Two cross members in a robot's lower arm hold the rubber buffers that keep its links from colliding. Each spans 170 mm between the arm's 15 mm side plates. Measured from the arm's middle plane, the first carries two buffers at ±31 mm, which push with 20 kN each in an overrun; the second carries one on the middle plane, with 22 kN. All have M10 studs that reach 15 to 19 mm into the member. The first also holds a cable conduit 64 mm off the middle, by an M6 screw 60 mm long that runs along the arm, square to the studs. Both work indoors and are hit only when control has failed. With two in each robot, 100 are needed a year.

One drilling pattern can serve both places, so a single piece is made and none can be swapped by mistake. It has M10 threads at -31, 0 and +31 mm, and a 6.6 mm cross hole at 64 mm for the conduit's screw; each bar leaves some of them unused.

S355 flat bar of 50 x 20 mm needs only sawing to 170 mm, drilling and tapping. The 20 mm thickness gives the longest stud full thread, and the 50 mm width leaves 10 mm of the M6 screw for the holder.

The pair of buffers is the hard case. With ends held rigidly by the welds, the end moment is 737 N m and the stress 221 MPa. With ends free to turn it would be 405 MPa in the middle, above yield. The bar therefore depends on sound welds all round and on stiff side plates, and an overrun test must confirm it.

CAD program (CadQuery, mm):

```python
"""Stop bar."""

import cadquery as cq

CLEAR = {3: 3.4, 4: 4.5, 5: 5.5, 6: 6.6, 8: 9, 10: 11, 12: 13.5, 16: 17.5, 20: 22}
BUFFER_STUD = (10, 15)
ARM_IN = 85
STOP_BAR = (50, 20)
CONDUIT_LANE = 64
CRANK_T = 20
CRANK_IN = 21

BAR_BUFFERS, BAR_HOLDER = [(0, side * (CRANK_IN + CRANK_T / 2)) for side in (1, -1, 0)], (CONDUIT_LANE, -STOP_BAR[1] / 2)

bar = (
    cq.Workplane("XY")
    .rect(STOP_BAR[0], 2 * ARM_IN)
    .extrude(-STOP_BAR[1])
    .pushPoints(BAR_BUFFERS)
    .hole(BUFFER_STUD[0])
    .copyWorkplane(cq.Workplane("YZ", origin=(STOP_BAR[0] / 2, 0, 0)))
    .pushPoints([BAR_HOLDER])
    .hole(CLEAR[6])
)

result = bar
```
